- Joins a plastic wall-device body to the steel strap behind it, and takes the wall plate's screw.
- Datum: the seat under its head, with the axis pointing back.
- Body: hexagonal pocket 7.2 mm across flats and 1.5 mm deep in front of the seat; the head may not stand out of it. Bore at least 5.4 mm.
- Strap: front face 19.9 mm behind the seat, 1 mm thick, 4.1 mm hole. Behind it there is room 6.6 mm wide and 2 mm deep.
- Plate screw: #6-32, from the front. It must be earthed through the strap.
- Load: 75 N along the axis, pulling the head forward. The plastic must not be crushed in assembly, and the joint must not come undone.
- Dry indoor use; 500,000 a year.

A screw and nut could work loose, and would squeeze the plastic as hard as the driver allowed. I use a headed steel post, C10C, cold formed, drilled, tapped and zinc plated, with its tail flared once in place.

The 5.2 mm shaft is 19.9 mm long and ends in a square shoulder that stands on the strap. The flare then clamps steel against steel, which makes the earth joint and spares the body.

The tail is 4 mm in diameter with a 2.8 mm bore, so a 0.6 mm wall rolls out to 5.8 mm behind the 4.1 mm hole. Sheared round its root, the flare carries 75 / (π x 4 x 0.6) = 10 MPa.

The head is a 7 mm hexagon, 1.5 mm high. It lies flush in its pocket, which stops it turning when the plate screw is driven. The thread is 9 mm deep in a 12 mm drilling, with a countersunk mouth to find the screw.

The part in FreeCAD (millimetres):

```python
"""Centre post. z points forward, opposite to the brief's axis. Its head bears on z = 0 and its shoulder on the strap; the hollow tail is flared behind the strap."""

import math

import FreeCAD as App
import Part
from FreeCAD import Vector

NO6_D = 3.5
SHOULDER_Z = 21.4
STRAP_T = 1
HEX_AF, HEX_H, POST_MOUTH = 7, 1.5, 4.8
POST_D = 5.2
POST_THREAD = 9
POST_CORE = 2.7
POST_DRILLED = 12
TAIL_D = 4
TAIL_BORE, TAIL_DEEP, FLARE_D, FLARE_H = 2.8, 1.5, 5.8, 0.6
POST_L = SHOULDER_Z - HEX_H
TAIL_L = FLARE_H * (FLARE_D**2 - TAIL_BORE**2) / (TAIL_D**2 - TAIL_BORE**2)  # the same metal, before flaring
flared = True

end_d, end_l = (FLARE_D, FLARE_H) if flared else (TAIL_D, TAIL_L)

down = Vector(0, 0, -1)
top = Vector(0, 0, HEX_H)
shoulder = Vector(0, 0, -POST_L)
strap_back = Vector(0, 0, -POST_L - STRAP_T)
tail_end = Vector(0, 0, -POST_L - STRAP_T - end_l)

hex_r = HEX_AF / math.cos(math.pi / 6) / 2
corners = [
    Vector(hex_r * math.cos(i * math.pi / 3), hex_r * math.sin(i * math.pi / 3), 0)
    for i in range(6)
]
head = Part.Face(Part.makePolygon(corners + [corners[0]])).extrude(Vector(0, 0, HEX_H))

post = head.multiFuse([
    Part.makeCylinder(POST_D / 2, POST_L, Vector(0, 0, 0), down),
    Part.makeCylinder(TAIL_D / 2, STRAP_T, shoulder, down),
    Part.makeCylinder(end_d / 2, end_l, strap_back, down),
])
post = post.cut(Part.makeCylinder(TAIL_BORE / 2, TAIL_DEEP + end_l, tail_end))

# #6-32 for the wall plate's screw
post = post.cut(Part.makeCylinder(NO6_D / 2, POST_THREAD, top, down))
post = post.cut(Part.makeCone(POST_MOUTH / 2, 0, POST_MOUTH / 2, top, down))
post = post.cut(Part.makeCylinder(POST_CORE / 2, POST_DRILLED, top, down))

result = post.removeSplitter()
Part.show(result)
```
